- Holds down the front edge of an oven's sheet cover, which slides on from behind and is screwed only at the rear.
- Datum: z from the underside of the cover's top, y back from the front frame's face.
- The cover's top is flat over x ±210; this part is fixed to its underside.
- The front frame has a top flange 1.5 mm thick at y 0 to 18, x ±202. Its upper face is at z −2, its underside at z −3.5. The frame's wall below it ends at y 1.5.
- On its way forward this part passes over the back panel, whose top edge is at z −8, and between the top flanges of the two cover supports. These lie against the cover's underside from x ±188.5 outward, from y 20 back.
- A 3 mm foam tape lies on the flange and must be pressed to 2 mm along the seam, to keep out spray.
- It must find its way under the flange unseen as the cover slides forward.
- Greasy, steamy air; 1,500 a year.

The foam pushes the cover up along the whole seam, so a short clip in the middle would let the sheet bow on either side. This hook is 360 mm wide and holds most of the flat top.

It is 1 mm 430 stainless, laser-cut and folded with three shallow bends. A 20 mm deep flat lies against the cover, for spot welds. The sheet then steps down 3.5 mm, which brings the tongue's upper face exactly to the flange's underside and sets the foam's 2 mm.

The tongue runs level under the last 7 mm of the flange. Its front 6 mm slope down by 2.5 mm as a lead-in. The edge reaches the flange while the cover is still 13 mm short of home and rides 1 mm high on unpressed foam, so with a drop of only 1 mm it would arrive level with the flange's underside and could butt against it. The 2.5 mm drop leaves 1.5 mm for the edge to dive under. It puts the hook's lowest point at z −6.9, which still passes 1.1 mm above the back panel. The tip stops at y 5, which is 3.5 mm short of the frame's wall, so the cover can seat fully before the tip meets the wall.

CAD program (FreeCAD, mm):

```python
"""Cover hook, drawn on its side: x is the height from the underside of the cover's top, y runs back from a line 30 mm behind the front frame's face, z runs across the oven."""

import FreeCAD as App
import Part
from FreeCAD import Vector

THIN = 1
MID = 1.5
TOP = 670
FRAME_TOP = TOP - THIN - 2


def far_face(points, t):
    """The corners of the line that runs t to the left of these."""
    ways = [(b - a).normalize() for a, b in zip(points, points[1:])]
    normals = [Vector(-w.y, w.x, 0) for w in ways]
    pairs = zip(points, normals[:1] + normals, normals + normals[-1:])
    return [p + (m + n) * (t / (1 + m.dot(n))) for p, m, n in pairs]


def fillet_nearest(shape, point, radius):
    """Rounds the edge whose middle is nearest to the point."""
    edge = min(shape.Edges, key=lambda e: e.CenterOfMass.distanceToPoint(point))
    return shape.makeFillet(radius, [edge])


def fold(width, t, *corners):
    """Folded sheet: one face runs through the corners, the metal lies to its left; bends have an inside radius of t."""
    points = [Vector(x, y, 0) for x, y in corners]
    far = far_face(points, t)
    profile = Part.Face(Part.makePolygon([*points, *far[::-1], points[0]]))
    sheet = profile.extrude(Vector(0, 0, width)).translated(Vector(0, 0, -width / 2))
    for i in range(1, len(points) - 1):
        left = (points[i] - points[i - 1]).cross(points[i + 1] - points[i]).z > 0
        inner, outer = (far[i], points[i]) if left else (points[i], far[i])
        sheet = fillet_nearest(sheet, inner, t)
        sheet = fillet_nearest(sheet, outer, 2 * t)
    return sheet


width = 360
joggle = TOP - THIN - FRAME_TOP + MID

# hooks behind a flange of the front frame, with a lead-in that dives under it while the foam still holds the cover 1 mm high
clip = fold(width, THIN, (-joggle - 2.5, -25), (-joggle, -19), (-joggle, -8), (0, 0), (0, 20))

result = clip
Part.show(result)
```
